In each finger of a powered fist, a link makes the fingertip curl as the knuckle bends. With the finger straight and the knuckle's axis as datum (forward, up), the link joins a 3 mm pin at (8.2, 5.7) in the fixed post to a 3 mm pin at (54.5, -7.8) in the fingertip, running in slots 3.5 and 3.9 mm wide, and passes under the 4 mm pin of the middle joint at (50, 0). It is pulled with about 200 N when the fist grips, works dry through 80° of knuckle travel, and eight are needed a year.

The pins set the length, 48.2 mm between centres, and the crossing from above the knuckle to below the middle joint is what turns the fingertip the same way as the finger. The link pulls when the fist grips and pushes only lightly when it opens, so a straight flat bar does.

Its width is bounded by the middle joint's pin. The link's centre line passes 6.2 mm from that pin's axis when the finger is straight. With eyes of 3.5 mm radius and a bar of the same 7 mm width, 0.7 mm stays free. A thickness of 3 mm leaves a quarter of a millimetre each side in the narrower slot.

At the eye, 200 N crosses (7 - 3.1) × 3 = 11.7 mm², which is 17 MPa. Stainless 304 needs no coating that would rub off in the slots. The bar is laser-cut, then both holes are drilled and reamed to 3.1 mm in a jig, because an error in their spacing shows directly as a crooked fingertip.

The model, in build123d:

```python
"""Coupler. Its origin is the post's pin, not the knuckle's axis: x runs along the link to the fingertip's pin, z along the pins from the middle of the thickness."""

from math import acos, atan2, cos, degrees, dist, radians, sin
from typing import NamedTuple
from build123d import *

PIPE_THREAD = 9.73  # G1/8, ISO 228
PITCH = {3: 0.5, 4: 0.7, 5: 0.8, 6: 1, 8: 1.25, 10: 1.5, 12: 1.75, PIPE_THREAD: 0.907}
DOWN, UP = (0, 0, -1), (0, 0, 1)


class Bore(NamedTuple):
    """A hole from its mouth: drilled, flat-bottomed, tapped, reamed, bored, laser-cut or only sunk; a blind tapped one is drilled on by three pitches."""

    at: tuple
    d: float
    depth: float
    how: str = "drill"
    along: tuple = DOWN
    blind: bool = False
    sink: float = 0

    @property
    def drilled(self):
        return self.depth + (3 * PITCH[self.d] if self.blind and self.how == "tap" else 0)

    @property
    def core(self):
        return round(self.d - PITCH[self.d] + 0.001, 1)


def polar(radius, angle, centre=(0, 0)):
    return centre[0] + radius * cos(radians(angle)), centre[1] + radius * sin(radians(angle))


def bearing_of(a, b):
    return degrees(atan2(b[1] - a[1], b[0] - a[0]))


def facing(point, way, x_dir=None):
    """A frame whose z points that way."""
    return Plane(origin=point, x_dir=x_dir, z_dir=way).location


SEGMENT_L = 50
COUPLER_PIN_D = 3
PIVOT_PLAY = 0.1
COUPLER_ROOT = polar(10, 35)
COUPLER_TIP = polar(9, -60)
COUPLER_T = 3
COUPLER_EYE_R = 3.5
COUPLER_L = round(dist(COUPLER_ROOT, (SEGMENT_L + COUPLER_TIP[0], COUPLER_TIP[1])), 1)
COUPLER_HOLES = [Bore((x, 0, COUPLER_T / 2), COUPLER_PIN_D + PIVOT_PLAY, COUPLER_T, "ream") for x in (0, COUPLER_L)]


def cut_holes(holes):
    cutters = []
    for hole in holes:
        top = max(hole.d, hole.sink) / 2
        section = [(0, -0.5), (top, -0.5), *[(top, 0), (hole.d / 2, top - hole.d / 2)] * bool(hole.sink), (hole.d / 2, hole.depth)]
        if hole.drilled > hole.depth:
            section += [(hole.core / 2, hole.depth), (hole.core / 2, hole.drilled)]
        cutters.append(facing(hole.at, hole.along) * Solid.revolve(polygon([*section, (0, hole.drilled)], Plane.XZ), 360, Axis.Z))
    if cutters:
        add(cutters, mode=Mode.SUBTRACT)


def outward(a, b):
    """The way that a belt's run faces between two circles (x, y, r)."""
    return bearing_of(a, b) - degrees(acos((a[2] - b[2]) / dist(a[:2], b[:2])))


def belt(*circles):
    """The face inside a belt laid anticlockwise round circles (x, y, r); a negative r is a hollow."""
    runs = [[Vector(polar(end[2], outward(a, b), end)) for end in (a, b)] for a, b in zip(circles, circles[1:] + circles[:1])]
    edges = []
    for (start, end), (onward, _) in zip(runs, runs[1:] + runs[:1]):
        edges.append(Edge.make_line(start, end))
        if (onward - end).length > 1e-6:
            edges.append(Edge.make_tangent_arc(end, end - start, onward))
    return Face(Wire(edges))


def polygon(points, plane=Plane.XY):
    face = Face(Wire.make_polygon([plane.from_local_coords(p) for p in points]))
    return face if face.normal_at().dot(plane.z_dir) > 0 else -face


def link_outline(length, radius):
    return belt((0, 0, radius), (length, 0, radius))


outline = link_outline(COUPLER_L, COUPLER_EYE_R)
low = -COUPLER_T / 2
thickness = COUPLER_T
holes = COUPLER_HOLES

with BuildPart() as piece:
    extrude(Pos(0, 0, low) * outline, thickness, UP)
    cut_holes(holes)

result = piece.part
```
